The clear plastic wall on the hinge side of our granulator's feed box needs a stiff facing where it drops into its steel base frame. As far up as it goes, the facing also covers the end edges of the box's hood and back. We build 300 a year.

Points are (along, up) in mm from the middle of the box's foot. The hood's outer face runs through (−143,0), (−143,79), (−217,207) and (−217,489), and the back's stands at +143. The wall has M8 screws at (−112,83), (126,83), (126,194), (126,305), (−84,376), (−196,243) and (87,417). M6 screws from the frame pass at (±70,29).

Between wall and frame there are 2.5 mm, and the box must still drop in freely. A strip curtain inside ends 443 mm up, and the operator must be able to see it. The box weighs at most 28 kg, half of it on this side.

Of the 2.5 mm beside the wall, a 2 mm sheet leaves 0.5 mm for dropping the box in. I use DC01, laser-cut flat and powder-coated. It needs no bend, because the wall behind it is flat and seven M8 screws hold it there.

The outline follows the outer faces of hood and back, so the plate covers the ends of both sheets as far up as it goes. The top edge is at 440 mm, just below the curtain's hem. Toward the hood it slopes down from (−20,440) to (−217,298), which leaves more of the clear wall open where the sprues fall.

Half the box's weight is 14 kg, or 137 N, on two M6 screws. In the steel alone that is 69 N / (6 × 2 mm²) = 6 MPa of bearing pressure, so the plastic's screw holes can be spared this load. The M8 holes are 9 mm and the M6 holes 6.6 mm.

The model, in FreeCAD:

```python
"""Far side plate. Heights count from the floor: the box's foot lies at z = 541."""

import FreeCAD as App
import Part
from FreeCAD import Vector

AXIS_Z = 435
BLOCK_H = 105
COLLAR_Z = AXIS_Z + BLOCK_H
COLLAR_H = 60
COLLAR_SCREWS = [(x, COLLAR_Z + COLLAR_H / 2) for x in (-70, 70)]
BOX_X = 143
BOX_Z = COLLAR_Z + 1
BOX_LEFT = -217
NECK_Z = 1215
PLATE_T = 2
NECK_LEFT = 65
HOOD = [(NECK_LEFT - 1, NECK_Z), (38, NECK_Z), (BOX_LEFT, 1030), (BOX_LEFT, 748), (-BOX_X, 620), (-BOX_X, BOX_Z)]
SIDE_PLATE = [(BOX_X, BOX_Z), (BOX_X, 981), (-20, 981), (BOX_LEFT, 839), *HOOD[3:]]
PLATE_BOLTS = [(-112, 624), (126, 624), (126, 735), (126, 846), (-84, 917), (-196, 784)]
SHARED_BOLT = (87, 958)  # through side plate, pane and chute
CLEAR = {3: 3.4, 4: 4.5, 5: 5.5, 6: 6.6, 8: 9, 10: 11, 12: 13.5}
Y = Vector(0, 1, 0)


def drill(shape, points, d):
    holes = [Part.makeCylinder(d / 2, 2 * PLATE_T, Vector(x, -PLATE_T, z), Y) for x, z in points]
    return shape.cut(holes)


outline = [Vector(x, -PLATE_T / 2, z) for x, z in SIDE_PLATE]
plate = Part.Face(Part.makePolygon(outline + outline[:1])).extrude(Y * PLATE_T)
plate = drill(plate, [*PLATE_BOLTS, SHARED_BOLT], CLEAR[8])
plate = drill(plate, COLLAR_SCREWS, CLEAR[6])

result = plate
Part.show(result)
```
